If a stone opens the hull, the boat must still float. This piece fills part of one float, below the lifting recess, and has to keep at least 2 kg of lift for years in a damp, closed hull.

Measured from the boat's centreline (y) and keel plane (z), the space inside the float is bounded like this: at mid-length the outer wall runs from y 245 at z 45 to y 292 at z 138, and is nearly upright above, but it comes about 3 mm closer at the aft end; the inner wall is at y 157 at z 45 and leans toward the centreline above that, but ends at z 65, where the hull's inner floor runs across to the other float; the recess closes the top at z 183.

The way in is a round hole of 202 mm in the deck, through which the piece goes upright and then slides sideways, over that floor and under the recess. 240 a year, two in each boat.

Lift that lasts in a damp hull calls for closed cells, so this is polyethylene foam, cross-linked and with fine cells, which takes up only about 1% of its volume in water. At 240 a year it's sawn from strip, with one bevel and no tool.

The section follows the float: 135 mm wide from y 157 to 292, and 116 mm high from z 67 to the recess at 183. The lower outer corner is bevelled from y 256 to y 292 to lie along the sloping wall. Toward the aft end the wall comes closer, and the block gives way inward, where it has room.

The way in sets the length. Seen from above, the block must pass a 202 mm hole. At 148 mm long and 135 mm wide its diagonal is 200 mm, so it just goes through the hole in one piece.

The way on into the float sets the height. Between the floor at z 65 and the recess at z 183 there are 118 mm, and a block that reached down to z 45 would be 138 mm high: 20 mm too much, and tilting it wouldn't gain enough. So it ends at z 67, and slides in with 2 mm of play. The room below it stays empty. Its bevel rests on the sloping wall, and it's tacked to the hull with hot air. The inner wall ends below it, so it can't wedge itself in, and only the tacks keep it from slipping inward.

The section is 14,380 mm², which over 148 mm makes 2.13 litres. Less its own weight at about 35 kg/m³, that lifts 2.05 kg. Water in 1% of the volume takes 0.02 kg of that and leaves 2.03 kg, which is little to spare.

The model, in CadQuery:

```python
"""Foam block."""

import cadquery as cq

WALL = 5
GRIP_FLOOR = 188
FOAM_L = 148
FOAM_SECTION = [(157, 67), (256, 67), (292, 138), (292, GRIP_FLOOR - WALL), (157, GRIP_FLOOR - WALL)]  # low enough to slide in between the hull's floor and the recess

result = cq.Workplane("YZ").polyline(FOAM_SECTION).close().extrude(FOAM_L / 2, both=True)
```
